The output shaft of a power clamp turns a link's push into torque on a two-legged arm. Datum: the shaft axis and the clamp's mid-plane, mm.
- Bearings: two bushes of 30 bore, from 13 to 23 on each side; their flanges at ±13 locate the shaft sideways. Lip seals run from 23 to 27.
- Link: its end is 15 thick with a radius of 12.5, on a pressed pin Ø18 x 25.4, 28 from the axis. It swings between 15° and 115° from the crank's outward line, and stands at 90° when shut.
- Stops: shut, two M8 screw tips stand 16 below the crank's centreline, at 26 out and ±9.5. At 139° open, a housing face lies 16 from the centreline.
- Arm: each leg has a 22 mm square notch, from 28 to 40, parallel to the crank.
- Torque: 420 Nm each cycle, 1,800 Nm at the limit, half to each leg.
- The angle must be readable at both ends.

At the limit each end carries 900 Nm. In the 22 mm square that is 900,000 / (0.208 x 22³) = 406 MPa of shear, so I use 42CrMo4 at 48 HRC. Crank and shaft are one forging; a separate crank would need a joint for 1,800 Nm between the bushes.

The crank's arm has a radius of 16, which puts its flanks on both stops. It is 25.8 mm wide and runs with 0.1 to each flange. A fork of 15.2 mm takes the link and leaves two cheeks of 5.3. The pin ends 0.2 short of their outer faces and has chamfers of 0.5, so it bears on 4.6 of each. There it presses with 64,300 / (2 x 4.6 x 18) = 388 MPa on average, and more at the inner edges where it bends; this spot I would test first.

The journals are ground to 29.97. The squares' corners are turned to 29.4, so they pass through bushes and seals. A line 1 mm wide on each end face points along the crank.

The part in build123d (millimetres):

```python
"""Shaft. Axis along Z; the crank and the pointer lines point to +x."""

from functools import cache
from build123d import *

LEAD_IN = 0.5
CRANK = 28
CRANK_PIN_D = 18
RUN = 0.03  # the crank pin and the journals are f7: so much under the nominal size
PRESS = 0.03
BIG_END_T = 15
CRANK_GAP = BIG_END_T + 0.2
PAD_T = 27
TICK_DEPTH = 0.3
TICK_W = 1  # the smallest end mill
BEARING_W = 10
SHAFT_SEAL_W = 4
FLANGE_Y = PAD_T - SHAFT_SEAL_W - BEARING_W  # its lined face, which locates the crank
JOURNAL, SQUARE, SQUARE_CORNERS, SQUARE_FROM, SHAFT_HALF = 30, 22, 29.4, 27.4, 40
HUB_R, CRANK_R, CHEEK_HALF = 19, 16, FLANGE_Y - 0.1  # at their inner edges the cheeks bear about 240 MPa when clamping and 1000 when holding, at 48 HRC
THROAT_AT, THROAT_ANGLE = 13, 20  # floor of the crank's fork
CENTRE_HOLE = (4, 3)


def outline(corners, plane=Plane.XY):
    """A polygon, counter-clockwise; a third number rounds that corner."""
    with BuildSketch(plane) as sketch:
        Polygon(*[tuple(corner[:2]) for corner in corners], align=None)
        for x, y, *radius in corners:
            if radius:
                fillet(sketch.vertices().sort_by_distance((x, y, 0))[0], radius[0])
    return sketch.sketch


def span(x0, x1, y0, y1, *radius):
    return [(x0, y0, *radius), (x1, y0, *radius), (x1, y1, *radius), (x0, y1, *radius)]


def level(z):
    return Plane.XY.offset(z)


def turned(profile):
    """A profile of (radius, z) revolved about Z."""
    with BuildPart() as part:
        revolve(outline(profile, Plane.XZ), Axis.Z)
    return part.part


@cache
def blind(d, depth, drill, drill_depth, mouth=LEAD_IN):
    """A tapped or reamed hole down from z = 0, with its chamfer, pilot and drill point."""
    lip = [(d / 2, -mouth), (d / 2 + mouth, 0)] if mouth else [(d / 2, 0)]
    pilot = [(drill / 2, -drill_depth), (drill / 2, -depth)] if drill < d else []
    return turned([(0, -drill_depth - 0.182 * drill), *pilot, (d / 2, -depth), *lip, (0, 0)])


def crank_outline():
    with BuildSketch() as sketch:
        Circle(HUB_R)
        with Locations((CRANK / 2, 0)):
            SlotCenterToCenter(CRANK, 2 * CRANK_R)
        fillet(sketch.vertices().filter_by_position(Axis.X, 1, HUB_R), 10)
    return sketch.sketch


journal, corner = (JOURNAL - RUN) / 2, SQUARE_CORNERS / 2
with BuildPart() as part:
    extrude(crank_outline(), CHEEK_HALF)
    add(turned([(0, 0), (journal, 0), (journal, SQUARE_FROM - 0.8), (corner, SQUARE_FROM),
                (corner, SHAFT_HALF - 0.7), (corner - 0.7, SHAFT_HALF), (0, SHAFT_HALF)]))
    with BuildSketch(level(SQUARE_FROM)):
        Circle(JOURNAL)
        Rectangle(SQUARE, SQUARE, mode=Mode.SUBTRACT)
    extrude(amount=SHAFT_HALF, mode=Mode.SUBTRACT)  # the cutter's blend at the shoulder isn't drawn
    with Locations((0, 0, SHAFT_HALF)):
        add(blind(*CENTRE_HOLE, *CENTRE_HOLE), mode=Mode.SUBTRACT)
    extrude(outline(span(0, SQUARE, -TICK_W / 2, TICK_W / 2), level(SHAFT_HALF)), -TICK_DEPTH, mode=Mode.SUBTRACT)
    extrude(outline(span(THROAT_AT, 2 * CRANK, -CRANK, CRANK), Plane.XY.rotated((0, 0, THROAT_ANGLE))), CRANK_GAP / 2, mode=Mode.SUBTRACT)
    with Locations((CRANK, 0)):
        Hole((CRANK_PIN_D - RUN - PRESS) / 2)
    mirror(about=Plane.XY)

result = part.part
```
